This is the front half of the cover over a robot's shoulder and the top of its upper arm. From the shoulder's centre: a fixed drum of 46 mm radius lies along the front-to-back axis and reaches 34.4 mm forward, and the arm with this cover swings round it. The arm's metal hub stands from 42 to 54 mm ahead, with a cable on its face. Below hangs an 80 mm drive on the arm's vertical axis. The arm's bracket has flats 41.5 mm to each side, with an M3 thread in each, 9 mm ahead and 128.5 mm down. The rear half meets this one 2.8 mm ahead of the centre, and the next cover begins about 135 mm down. The robot's body stands 66 mm inboard. It takes knocks from racks, must look finished, and serves both arms: 400 a year.

Over three years 1,200 are made from one tool, which suits moulding. The shell is PC-ABS for knocks, 2.5 mm thick and painted white. It is alike on its left and right, so the same piece fits both arms.

The tool opens straight forward, and the walls have draft that way. The side screws' holes lie across the pull, so they are drilled and countersunk in a jig afterwards, which saves two slides. Thickened pads inside the side walls rest on the bracket's flats, so the screws don't bend the skin.

The two side screws alone don't hold the cover well enough for knocks. Both lie on one line across the arm, 128.5 mm below the cheek's centre, and leave only friction to keep the cover from tipping about it; at 0.4 degrees the cheek's top crosses its 1.2 mm gap and rubs on the drum. So the cheek has two hollow bosses, 18 mm to each side and 24 mm below the shoulder's centre, that reach 5.5 mm back from its inside onto the hub, with the cable between them. Each takes an M3 x 8 button-head screw through a 3.4 mm hole along the pull, with the head sunk below the cheek's face. The screw goes 5 mm into the hub, so the bracket's designer is asked for an M3 thread 6 mm deep behind each boss.

The upper part is a round cheek of 46.5 mm radius that reaches 62 mm forward, which leaves 5.5 mm between its inside and the hub for the cable. Its inner edge starts 35.6 mm ahead, 1.2 mm clear of the fixed drum. A shallow 74 mm ring groove marks off the cheek's face. The edge toward the rear half stops 0.3 mm short of the parting plane, for an even seam.

CAD program (build123d, mm):

```python
"""Shoulder front shell."""

import math
from bisect import bisect
from dataclasses import dataclass
from functools import cache
from itertools import accumulate
from build123d import *

CLEAR = {2.5: 2.9, 3: 3.4, 4: 4.5, 5: 5.5, 6: 6.6, 8: 9}
WALL = 2.5  # of the shells of torso and limbs
SEAM = 0.6
DRAFT, EDGE_DRAFT = 1, 0.6  # degrees


@dataclass(frozen=True)
class Faces:
    """What a link sees of a joint unit. The mounting face is z = 0 and the output points to +z."""
    name: str
    od: float
    nose: float  # pilot of the mounting face
    mount_circle: float
    mount_count: int
    plate: float  # thickness of the link that carries the unit
    out: float  # height of the output face
    flange: float
    pilot: float  # of the output
    out_circle: float
    out_count: int
    screw: float


@dataclass(frozen=True)
class Unit(Faces):
    """A unit that the maker builds."""
    cap: float  # flange of the bearing cap
    roller: tuple  # crossed roller bearing: bore, outside, width, roller circle
    seal_od: float
    gear_d: float
    gear_length: float
    teeth: tuple  # of the Wolfrom reducer's sun, and of the planets' large and small step
    module: float
    widths: tuple  # of the teeth of those two steps
    gear_hub: float  # the output ring gear's hub stands this far into the roller bearing
    stator: tuple  # outside, stack, length over the windings, bore, slots
    rotor_bore: float
    hub_screw: float
    drive_pin: float

    fixed_ring = property(lambda u: u.teeth[0] + 2 * u.teeth[1])
    output_ring = property(lambda u: sum(u.teeth))
    ratio = property(lambda u: round((1 + u.fixed_ring / u.teeth[0]) / (1 - u.fixed_ring * u.teeth[2] / (u.output_ring * u.teeth[1])), 2))
    roller_z = property(lambda u: -u.cap - 1.5)
    roller_top = property(lambda u: u.roller_z + u.roller[2])
    web_z = property(lambda u: u.roller_z - u.gear_length)
    orbit = property(lambda u: u.module * (u.teeth[0] + u.teeth[1]))
    cage_d = property(lambda u: u.orbit + 7)
    large_step = property(lambda u: (u.web_z + CAGE_ROOM, u.web_z + CAGE_ROOM + u.widths[0]))
    small_step = property(lambda u: (u.large_step[1] + STEP_GAP, u.large_step[1] + STEP_GAP + u.widths[1]))
    plate_z = property(lambda u: u.small_step[1] + CAGE_ROOM)
    hub_z = property(lambda u: u.roller_z + u.gear_hub)
    shaft_z = property(lambda u: u.web_z - 1 - ROTOR_BEARING[2])
    socket_z = property(lambda u: u.shaft_z - 2 * SUN_SHANK[2])
    stack_z = property(lambda u: u.web_z - 10)
    end_turns = property(lambda u: (u.stator[2] - u.stator[1]) / 2)
    rear_z = property(lambda u: u.stack_z - u.stator[1] - u.end_turns - 1)
    board_z = property(lambda u: u.rear_z - BOARD_LIFT)
    lead_z = property(lambda u: u.board_z - BOARD_T - SOCKET_HIGH)
    length = property(lambda u: CARRIER_T + COVER_HIGH - u.rear_z)
    hub_circle = property(lambda u: (u.roller[0] + TUBE_OD) / 2)
    cover_circle = property(lambda u: (u.od + u.stator[0]) // 2)


MEDIUM = Unit("Medium", 80, 62, 72, 6, 6, 13.5, 48, 30, 40, 6, 4, cap=3, roller=(30, 55, 10, 42.1), seal_od=56, gear_d=64, gear_length=16, teeth=(40, 32, 28),
              module=0.5, widths=(4.5, 5), gear_hub=4, stator=(70, 10, 20, 51, 18), rotor_bore=40, hub_screw=3, drive_pin=5)
TUBE_OD = 12
SUN_SHANK = (17, 15, 5)
CAGE_ROOM = 2
STEP_GAP = 0.5
ROTOR_BEARING = (17, 26, 5)  # 6803
CARRIER_T = 3
COVER_HIGH = 20
BOARD_T = 1.6
BOARD_LIFT = 8.5
SOCKET_HIGH = 3.7  # middle of a drive board's sockets above it
TWIST_MOUNT = -125.5
SHELL_FLAT = 41.5  # the arm shells bear on flats this far from the arm's axis
SHELL_SCREW_X, SHELL_HEAD, SINK = 9, 45.4, 6.8
FORK_SPLIT = 2.8
CREASE_DEEP = 0.6
CHEEK_CAP = 74
CHEEK_R, CHEEK_X = 46, (35.6, 62)  # the white fork round the black shoulder drum
HUB_FRONT, HUB_SCREWS = 54, [(-18, -24), (18, -24)]  # front of the arm's metal hub; y and z of the screws that hold the cheek to it
FORK_ROWS = [(-134, -47, 53, -46.5, 46.5, 2.2), (-100, -49, 55, -46.5, 46.5, 2.3), (-60, -56, 61, -46.5, 46.5, 2.7), (-30, -59, 61.2, -45, 45, 3.6), (-4, -59, 61.2, -43, 43, 4.5)]
CUT, KEEP = Mode.SUBTRACT, Mode.INTERSECT
FAR = 400


def view(axis, level):
    return {"z": Plane.XY.offset(level), "y": Plane.XZ.offset(-level), "x": Plane.YZ.offset(level)}[axis]


def pad(sketch, axis, start, end, mode=Mode.ADD, draft=0):
    """Extrudes a sketch from start to end along the axis; with draft it narrows on the way."""
    way = Vector(*(float(axis == a) for a in "xyz")) * math.copysign(1, end - start)
    faces = [face if face.normal_at().dot(way) > 0 else -face for face in (view(axis, start) * sketch).faces()]
    extrude(faces, abs(end - start), dir=way, taper=draft, mode=mode)


def cones(d, centres, axis, start, end, mode=Mode.ADD, draft=DRAFT):
    """Moulded bosses and their holes: d across at start, and wider toward end."""
    long = abs(end - start)
    feet, heads = ([view(axis, level).from_local_coords(centre) for centre in centres] for level in (start, end))
    add([Solid.make_cone(d / 2, d / 2 + long * math.tan(math.radians(draft)), long, Plane(a, z_dir=b - a)) for a, b in zip(feet, heads)], mode=mode)


def discs(d, *centres):
    with BuildSketch(mode=Mode.PRIVATE) as sketch:
        with Locations(*(centres or [(0, 0)])):
            Circle(d / 2)
    return sketch.sketch


def holes(d, centres, axis, start, end):
    pad(discs(d, *centres), axis, start, end, CUT)


def closed(corners):
    """A sketch through corners in turn; each is one point, or the three points of an arc."""
    edges = []
    for here, after in zip(corners, corners[1:] + corners[:1]):
        if len(here) == 3:
            edges.append(Edge.make_three_point_arc(*here))
        if (after[0] - here[-1]).length > 1e-6:
            edges.append(Edge.make_line(here[-1], after[0]))
    face = Face(Wire(edges))
    return Sketch([face if face.normal_at().Z > 0 else -face])


def outline(*points):
    """A polygon through (u, v) or (u, v, corner radius)."""
    corners = []
    for k, p in enumerate(points):
        here = Vector(*p[:2])
        if len(p) < 3 or not p[2]:
            corners.append([here])
            continue
        a, b = ((Vector(*q[:2]) - here).normalized() for q in (points[k - 1], points[(k + 1) % len(points)]))
        half = math.acos(a.dot(b)) / 2
        corners.append([here + a * (p[2] / math.tan(half)), here + (a + b).normalized() * (p[2] / math.sin(half) - p[2]), here + b * (p[2] / math.tan(half))])
    return closed(corners)


def rect(u0, u1, v0, v1, radius=0):
    return outline((u0, v0, radius), (u1, v0, radius), (u1, v1, radius), (u0, v1, radius))


def chamfered(profile):
    """The corners of a turned profile of (diameter, z) or (diameter, z, chamfer), as (radius, z)."""
    plain, points = [Vector(p[0] / 2, p[1]) for p in profile], []
    for k, p in enumerate(profile):
        ends = (plain[k - 1], plain[(k + 1) % len(plain)])
        points += [plain[k] + (q - plain[k]).normalized() * p[2] for q in ends] if len(p) > 2 else [plain[k]]
    return [(p.X, p.Y) for p in points]


def turned(profile, mode=Mode.ADD):
    revolve(Plane.XZ * outline(*chamfered(profile)), Axis.Z, mode=mode)


def dome(radius, axis, start, end, edge, centre=(0, 0)):
    """A moulded drum, drafted from start and rounded at its end."""
    with BuildPart(mode=Mode.PRIVATE) as part:
        cones(2 * radius, [centre], axis, start, end, draft=-DRAFT)
        fillet(part.edges().filter_by(GeomType.CIRCLE).sort_by(SortBy.RADIUS)[0], edge)
    return part.part


def section(z, x0, x1, y0, y1, n):
    """A superellipse at height z. n: 2 an ellipse, 3 full, 6 nearly square."""
    x, y, edges = (x0 + x1) / 2, (y0 + y1) / 2, []
    for high in (y1 - y, y0 - y):
        turns = [k * math.pi / 400 for k in range(401)]
        rise = [abs(math.sin(t)) ** (2 / n) if 0 < k < 400 else 0 for k, t in enumerate(turns)]
        fine = [(x + (x1 - x) * math.copysign(abs(math.cos(t)) ** (2 / n), math.cos(t)), y + high * r) for t, r in zip(turns, rise)]
        run = [0, *accumulate(math.dist(a, b) for a, b in zip(fine, fine[1:]))]
        spots = [(bisect(run, s := run[-1] * k / 12) - 1, s) for k in range(1, 12)]
        inner = [[a + (b - a) * (s - run[i]) / (run[i + 1] - run[i]) for a, b in zip(fine[i], fine[i + 1])] for i, s in spots]
        ways = [Vector(0, math.copysign(run[-1] / 12, way * high), 0) for way in (1, -1)]
        edges.append(Edge.make_spline([Vector(*p, z) for p in (fine[0], *inner, fine[-1])], ways, parameters=list(range(13)), scale=False))
    return Wire(edges)


def even(rows):
    """Rows at even steps, on curves that pass through the given ones and never overshoot them."""
    steps = [math.hypot(b[0] - a[0], max(abs(v - u) for u, v in zip(a[1:5], b[1:5]))) for a, b in zip(rows, rows[1:])]
    rates = [[(v - u) / h for u, v in zip(a, b)] for a, b, h in zip(rows, rows[1:], steps)]
    slopes = [rates[0], *([2 * p * q / (p + q) if p * q > 0 else 0 for p, q in zip(a, b)] for a, b in zip(rates, rates[1:])), rates[-1]]
    out, count = [], min(max(round(sum(steps) / 16), 8), 30)
    for i in range(count):
        s, k = i * sum(steps) / (count - 1), 0
        while k < len(steps) - 1 and s > steps[k]:
            s, k = s - steps[k], k + 1
        t, h = s / steps[k], steps[k]
        out.append([(1 + 2 * t) * (1 - t) ** 2 * a + t * (1 - t) ** 2 * h * p + t * t * (3 - 2 * t) * b + t * t * (t - 1) * h * q
                    for a, b, p, q in zip(rows[k], rows[k + 1], slopes[k], slopes[k + 1])])
    return out


def body(rows, wall=0.0, past=(1, 1)):
    """A smooth solid through the rows; with wall, the room inside it, which runs past the lower and the upper end."""
    if wall:
        near = [(rows[max(k - 1, 0)], rows[min(k + 1, len(rows) - 1)]) for k in range(len(rows))]
        rows = [[r[0], *(r[i] + wall * math.hypot(1, (b[i] - a[i]) / (b[0] - a[0])) * (1 if i % 2 else -1) for i in range(1, 5)), r[5]] for r, (a, b) in zip(rows, near)]
        rows[0][0] -= past[0]
        rows[-1][0] += past[1]
    return Solid.make_loft([section(*r) for r in even(rows)])


def seam_ring(d, axis, face, way, centre=(0, 0)):
    """A V-groove round a cap or lid, in a flat face that looks this way along the axis."""
    plane = Plane(view(axis, face).from_local_coords(centre), z_dir=Vector(*(way * float(axis == a) for a in "xyz")))
    with BuildPart(mode=Mode.PRIVATE) as groove:
        turned([(d - 0.5, -CREASE_DEEP), (d + 0.5, -CREASE_DEEP), (d + 2, CREASE_DEEP), (d - 2, CREASE_DEEP)])
    add(plane * groove.part, mode=CUT)


def leave_flats(z0, z1, middle):
    """Keeps a pad on each side of a shell's room; the pads lie on the bracket's flats."""
    for side in (1, -1):
        for way in (1, -1):
            pad(rect(side * (SHELL_FLAT - 0.15), side * 60, z0, z1), "x", middle + way * 31, middle, CUT, EDGE_DRAFT)


def half_of(shell, side, axis="x", at=0, ends=(-FAR, FAR)):
    """ends: the heights between which the half is kept, with draft."""
    with BuildPart(mode=Mode.PRIVATE) as half:
        add(shell)
        pad(rect(-FAR, FAR, ends[0] + 0.1, ends[1] - 0.1), axis, at + side * SEAM / 2, side * 100, KEEP, EDGE_DRAFT)
    return half.part


FORK_SCREWS = [(x, TWIST_MOUNT - MEDIUM.plate / 2) for x in (SHELL_SCREW_X, -SHELL_SCREW_X)]


@cache
def shoulder_fork():
    inner, outer = CHEEK_X
    with BuildPart(mode=Mode.PRIVATE) as fork:
        add(body(FORK_ROWS))
        add([dome(CHEEK_R + 0.5, "x", side * 25, side * outer, 7) for side in (1, -1)])
        with BuildPart(mode=CUT):
            add(body(FORK_ROWS, WALL))
            add([dome(CHEEK_R + 0.5 - WALL, "x", side * 24, side * (outer - WALL), 4.5) for side in (1, -1)])
            leave_flats(-140, TWIST_MOUNT + 4, FORK_SPLIT)
        pad(outline((-inner, 80), (-inner, -CHEEK_R - 11, 11), (FORK_SPLIT, -CHEEK_R - 12), (inner, -CHEEK_R - 11, 11), (inner, 80)), "y", -FAR, FAR, CUT)
        holes(2 * CHEEK_R + 3, [(0, 0)], "x", -inner, inner)
        for side in (1, -1):
            seam_ring(CHEEK_CAP, "x", side * outer, side)
    return fork.part


def shoulder_moulding(side):
    return half_of(shoulder_fork(), side, "x", FORK_SPLIT, (FORK_ROWS[0][0], FAR))


shell = shoulder_moulding(1)
points = FORK_SCREWS[:1]

with BuildPart() as part:
    add(shell)
    cones(10.5, HUB_SCREWS, "x", HUB_FRONT, CHEEK_X[1] - WALL / 2)  # hollow bosses on the hub keep the cheek off the drum
    cones(7, HUB_SCREWS, "x", HUB_FRONT + 3, CHEEK_X[1] + 1, CUT)
    holes(CLEAR[3], HUB_SCREWS, "x", HUB_FRONT, CHEEK_X[1])
    for side in (1, -1):
        holes(CLEAR[3], points, "y", side * (SHELL_FLAT - 1), side * 60)
        cones(SINK - 4, points, "y", side * (SHELL_HEAD - 2), side * (SHELL_HEAD + 3), CUT, 45)

result = part.part
```
